A lift-off basket for wet machined parts has two equal horizontal hoops, one at its floor and one 263 mm higher, so 120 are needed a year. From the basket's centre, six 8 mm floor wires, 398 mm long, cross the lower hoop at x = ±60, ±180 and ±300, and four lengthwise ones end against its short sides at y = ±118 and ±140; on each long side three hairpin uprights meet the upper hoop at x = -225, 0 and 225 and the lower one 44 mm to either side of these places, and straight uprights join the two hoops at (±360, ±160) on the ends. A lifting loop at each end meets the lower hoop at y = ±80 and the upper one at y = ±57, and a hoist raises 1,000 N of parts by the two loops.

Coolant and welding both point to 304 wire, bent on a wire bender. The centre line measures 720 × 390 mm, so the floor wires end flush with the hoop's outside and the end uprights stand on its short sides. The corners have a 16 mm centre-line radius, twice the wire's diameter.

I use 8 mm wire, like the floor, so the resistance welds join equal sections. The hoist bends the short sides most. A quarter of the load, 250 N, comes in through each pair of lengthwise wires, about 50 mm outside the loop's foot. That is 12,500 N mm on a section modulus of 50 mm³, or 250 MPa if the lower hoop bent alone, which is more than the 200 MPa or so at which annealed 304 yields. The uprights make both hoops share it, and the finished basket needs a proof load.

The ends meet on a long side, away from the bends, and are butt welded. The bender leaves a 0.2 mm gap there. In the middle of the side, at x = 0, the joint would lie where the middle upright is welded to the upper hoop, and one weld would sit on the other. So the joint is at x = 112, between two uprights and 52 mm from the nearest floor wire.

The part in build123d (millimetres):

```python
"""Basket ring."""

from math import acos, sin, tan
from build123d import *

RING_D = 8
RING_L = 720
RING_HALF = 195
RING_R = 16
JOINT_X = 112  # between two uprights, and clear of the floor wires


def rounded_path(points, radii, closed=False):
    """Lines and tangent arcs along a row of points."""
    ends, arcs, count = [], [], len(points)
    for k, (p, r) in enumerate(zip(points, radii)):
        if not r:
            ends.append((p, p))
            continue
        back, on = (points[k - 1] - p).normalized(), (points[(k + 1) % count] - p).normalized()
        half = acos(back.dot(on)) / 2
        ends.append((p + back * (r / tan(half)), p + on * (r / tan(half))))
        arcs.append(Edge.make_three_point_arc(ends[-1][0], p + (back + on).normalized() * (r / sin(half) - r), ends[-1][1]))
    runs = [(a[1], b[0]) for a, b in zip(ends, ends[1:] + ends[:closed])]
    return Wire.combine(arcs + [Edge.make_line(a, b) for a, b in runs if (b - a).length > 1e-6])[0]


def wire(points, d, r):
    """Sweeps a round wire along a row of points with bends of radius r."""
    points = [Vector(*p) for p in points]
    with BuildSketch(Plane(points[0], z_dir=points[1] - points[0])) as section:
        Circle(d / 2)
    sweep(section.sketch, rounded_path(points, [0] + [r] * (len(points) - 2) + [0]))


RING_PATH = [(JOINT_X + 0.1, -RING_HALF, 0), (RING_L / 2, -RING_HALF, 0), (RING_L / 2, RING_HALF, 0),
             (-RING_L / 2, RING_HALF, 0), (-RING_L / 2, -RING_HALF, 0), (JOINT_X - 0.1, -RING_HALF, 0)]

with BuildPart() as part:
    wire(RING_PATH, RING_D, RING_R)

result = part.part
```
